For the right end of a UAV's wing we need a tip that carries a side light and survives touching the ground. X aft, Y outboard, Z up from the chord plane.

The wing ends at Y 604 with an E205 section, 167 long from X 315. The tip must end at Y 700. Two 2 × 8 dowels cross the joint at X 333 and X 404, Z 5.5. The lamp's leads arrive through an opening 11.5 × 6.5 at X 374.5, Z 8.

The lamp board is 30 × 7 × 1 and sits at X 400, Y 684, facing outward and 25 degrees up. Its leads are soldered 9.5 and 12 from its middle, toward the front. A clear cover, glued on, completes the outline outboard of the board and forward of X 423.

On landing a wing often drops, and this end scrapes.

Scraping sets the wall: 0.8 here, two full beads of carbon-filled PLA. From about Y 672 outward the tip is solid, which backs up both the edge and the lamp's seat. The tip also curves up by 22 at its end.

It is printed span upright on its 1.2 rib, the face that is glued to the wing. The hollow cells close in 45 degree ridges, so no roof has to be bridged. Upright webs at X 333 and X 404 carry the dowels' bosses.

The outer front corner is cut away to a flat face for the clear cover. In that face a pocket 30.4 × 7.4 and 3.1 deep takes the board below the glue line, and a 5.4 bore leads from its solder pads into the hollow. The rib has the lead opening but no vents: the wing's own end rib would cover them once the tip is glued on, and the front and rear cells would be sealed, so that warm air couldn't leave. Instead, each upright web has a 4 mm hole at Y 620, Z 5.5, so that these cells breathe into the middle one and out through the lead opening.

The part in build123d (millimetres):

```python
"""Wingtip right."""

import math
from functools import cache
from build123d import *

SKIN = 0.6  # wing and tail skins and webs, two fine beads
STOUT_SKIN = 0.8  # two full beads, on the wingtips and the inner tail panels, which take knocks
RIB = 1.2  # ribs and bulkheads
EDGE = 1.0  # trailing edges end three beads thick
GLUE = 0.1  # bond line
STEP_PLAY = 0.12  # against a face that the layers leave stepped
SLEEVE_PLAY = 0.4
PIN_D, PIN_L = 2, 8  # ISO 2338 dowels between glued sections
FAR = 2000
E205 = {1: (0.159, 0.266, 0.198, 0.167, 0.156), -1: (-0.099, -0.042, -0.063, -0.020, -0.061)}
WRAP, STEPS = 2.7, 16  # a section runs from -WRAP, under the trailing edge, round the nose to WRAP
TIP_Y, TIP_LE, TIP_TE = 604, 315, 482
HALF_SPAN = 700
NACELLE_Y, WING_SEAM = 322.5, 463
TIP_FRONT = ((TIP_Y, TIP_LE), (637, 315), (700, 347), (HALF_SPAN, 410))  # Bezier poles (Y, X)
TIP_BACK = ((TIP_Y, TIP_TE), (642, 480), (675, 479), (HALF_SPAN, 487))
TIP_ROWS = (TIP_Y, 619, 634, 648, 661, 672, 681, 688, 693, 697, 699, HALF_SPAN)
TIP_RISE = 22
LENS_Y, LENS_END, LENS_LEAN = 684, 423, 25
LAMP_X, LAMP_BOARD = 400, (30, 7, 1.0)
LAMP_PADS = (-12, -9.5)
SPAR_Z = 5.5
NOSE_WEB = ((333, -76),)
MID_WEBS = ((382, 76), (404, -76))
WING_PINS = ((434, NACELLE_Y), (NOSE_WEB[0][0], WING_SEAM), (NOSE_WEB[0][0], TIP_Y), (MID_WEBS[1][0], TIP_Y))
LEAD_AT, LEAD_SLOT = (374.5, 8), (11.5, 6.5)  # where the servo and lamp leads pass the ribs; the slot passes a servo socket
CUT, KEEP = Mode.SUBTRACT, Mode.INTERSECT
UP = (Align.CENTER, Align.CENTER, Align.MIN)


def bernstein(weights, t):
    n = len(weights) - 1
    return sum(w * math.comb(n, i) * t**i * (1 - t) ** (n - i) for i, w in enumerate(weights))


def last_where(holds, low, high):
    for _ in range(36):
        middle = (low + high) / 2
        low, high = (middle, high) if holds(middle) else (low, middle)
    return low


def mix(a, b, share):
    return a + (b - a) * share


@cache
def station(poles, y):
    """Where a plan outline crosses y."""
    ys, xs = zip(*poles)
    return bernstein(xs, last_where(lambda t: bernstein(ys, t) < abs(y), 0, 1))


def ordinate(weights, f):
    return math.sqrt(f) * (1 - f) * bernstein(weights, f)


def fraction(k):
    return (1 - math.cos(k)) / (1 - math.cos(WRAP))


def foil_point(foil, front, back, y, k, z=0.0, full=1.0):
    side, f = (1 if k > 0 else -1), min(fraction(k), 1)
    return Vector(mix(front, back, f), y, z + full * (back - front) * ordinate(foil[side], f) + side * f * EDGE / 2)


def tip_point(y, k):
    share = max(y - TIP_Y, 0) / (HALF_SPAN - TIP_Y)
    return foil_point(E205, station(TIP_FRONT, y), station(TIP_BACK, y), y, k, TIP_RISE * share**3, math.sqrt(max(1 - 0.9 * share**24, 0.1)))


def outward(point, y, k):
    return (point(y, k + 0.01) - point(y, k - 0.01)).cross(point(y + 0.1, k) - point(y - 0.1, k)).normalized()


def skin_row(point, y, wall, flat=True):
    """The section at y, drawn in by a wall."""
    last = last_where(lambda k: (point(y, k) - point(y, -k)).length > 2 * wall + 1.5, 1.5, WRAP) if wall else WRAP
    points = [point(y, k) - outward(point, y, k) * wall for k in (last * i / STEPS for i in range(-STEPS, STEPS + 1))]
    if flat:
        points = [Vector(p.X, y, p.Z) for p in points]
    return Wire([Edge.make_spline(points, parameters=list(range(len(points)))), Edge.make_line(points[-1], points[0])])


@cache
def skin(point, rows, wall=0.0):
    """The solid lofted through the sections at rows; with a wall, the room inside it."""
    return Solid.make_loft([skin_row(point, y, wall, y in (rows[0], rows[-1])) for y in rows])


def on_skin(point, x, y, side=1):
    """The plane that touches a skin's upper or lower side at (x, y), with its x aft."""
    k = side * last_where(lambda k: point(y, side * k).X < x, 0, WRAP)
    return Plane(point(y, k), (point(y, k + side * 0.01) - point(y, k - side * 0.01)).normalized(), outward(point, y, k))


def block(xs=(-FAR, FAR), ys=(-FAR, FAR), zs=(-FAR, FAR)):
    (x0, x1), (y0, y1), (z0, z1) = sorted(xs), sorted(ys), sorted(zs)
    return Solid.make_box(x1 - x0, y1 - y0, z1 - z0, Plane((x0, y0, z0)))


def rod(start, way, d, length):
    return Solid.make_cylinder(d / 2, length, Plane(start, z_dir=way))


def octagon(flats):
    with BuildSketch() as shape:
        RegularPolygon(flats / 2, 8, major_radius=False)
    return shape.sketch


def about(middle, width):
    return middle - width / 2, middle + width / 2


def side_view(y):
    """Sketches (X, Z) at y; it extrudes inboard."""
    return Plane.XZ.offset(-y)


def front_view(x):
    """Sketches (Y, Z) at x; it extrudes aft."""
    return Plane.YZ.offset(x)


def profile(*corners, radius=0.0):
    with BuildSketch() as shape:
        area = sum(a[0] * b[1] - a[1] * b[0] for a, b in zip(corners, corners[1:] + corners[:1]))
        Polygon(*(corners if area > 0 else corners[::-1]), align=None)
        if radius:
            fillet(shape.vertices(), radius)
    return shape.sketch


def gabled(ys, z):
    """The room between two spanwise places, ending in 45 degree ridges at height z, so that a cell closes without a bridge."""
    reach = min(30, (ys[1] - ys[0]) / 2 - 1)
    with BuildPart() as room:
        with BuildSketch(front_view(0)):
            add(profile((ys[0], z), (ys[0] + reach, z - reach), (ys[1] - reach, z - reach), (ys[1], z), (ys[1] - reach, z + reach), (ys[0] + reach, z + reach)))
        extrude(amount=FAR)
    return room.part


LENS = Pos(LAMP_X, LENS_Y, on_skin(tip_point, LAMP_X, LENS_Y).origin.Z / 2 + on_skin(tip_point, LAMP_X, LENS_Y, -1).origin.Z / 2) * Rot(LENS_LEAN - 90, 0, 0)
LAMP_DEPTH = 3


def web_shapes(tubes, slanted, wall):
    """Sleeves on upright webs, and slanted webs, as seen from the side: one face each."""
    with BuildSketch() as shapes:
        for x, d, _ in tubes:
            with Locations((x, SPAR_Z)):
                add(octagon(d + SLEEVE_PLAY + 2 * wall))
                Rectangle(wall, 40)
        for x, slope in slanted:
            with Locations((x, SPAR_Z)):
                Rectangle(35, wall, rotation=slope)
    return shapes.faces().sort_by(Axis.X)


def webs(ys, tubes=(), slanted=(), wall=SKIN):
    """Between two spanwise places"""
    with BuildPart() as part:
        with BuildSketch(side_view(max(ys))):
            add(web_shapes(tubes, slanted, wall))
        extrude(amount=abs(ys[1] - ys[0]))
    return part.part


def pin_bosses():
    with BuildPart() as bosses:
        with Locations(*[Location((x, y, SPAR_Z), (turn, 0, 0)) for x, y in WING_PINS for turn in (90, -90)]):
            Cylinder(2.4, PIN_L / 2 + 1.5, align=UP)
            with Locations((0, 0, PIN_L / 2 + 1.5)):
                Cone(2.4, 0.2, 3, align=UP)
    return bosses.part


def pin_holes():
    return [rod((x, y - PIN_L / 2 - 0.5, SPAR_Z), (0, 1, 0), PIN_D + 2 * GLUE, PIN_L + 1) for x, y in WING_PINS]


def lead_hole(y):
    with BuildPart() as hole:
        with BuildSketch(side_view(y)):
            with Locations(LEAD_AT):
                RectangleRounded(*LEAD_SLOT, 1.5)
        extrude(amount=RIB + 0.1, both=True)
    return hole.part


def lens_box(gap=0.0):
    with BuildPart() as box:
        add(LENS * block((-80, LENS_END - LAMP_X - gap), about(0, 60), (gap, 40)))
    return box.part


@cache
def make_wingtip_right():
    length, width, _ = LAMP_BOARD
    with BuildPart() as cells:
        add(skin(tip_point, (TIP_Y + RIB, *TIP_ROWS[1:6]), STOUT_SKIN))
        add(gabled((0, TIP_ROWS[5] - 0.5), 12), mode=KEEP)
        add([webs((0, FAR), (), ((NOSE_WEB[0][0], 90), (MID_WEBS[1][0], 90)), STOUT_SKIN), pin_bosses()], mode=CUT)
    with BuildPart() as tip:
        add(skin(tip_point, TIP_ROWS))
        add(cells.part, mode=CUT)
        add([lens_box(), lead_hole(TIP_Y), *pin_holes()], mode=CUT)
        add([rod((x - 1, 620, SPAR_Z), (1, 0, 0), 4, 2) for x in (NOSE_WEB[0][0], MID_WEBS[1][0])], mode=CUT)  # vents through the webs, since the wing's rib covers the tip's
        add(LENS * block(about(0, length + 0.4), about(0, width + 0.4), (-LAMP_DEPTH - STEP_PLAY, 1)), mode=CUT)
        add(LENS * rod((sum(LAMP_PADS) / 2, 0, 0), (0, 0, -1), 5.4, 18), mode=CUT)
    return tip.part


result = make_wingtip_right()
```
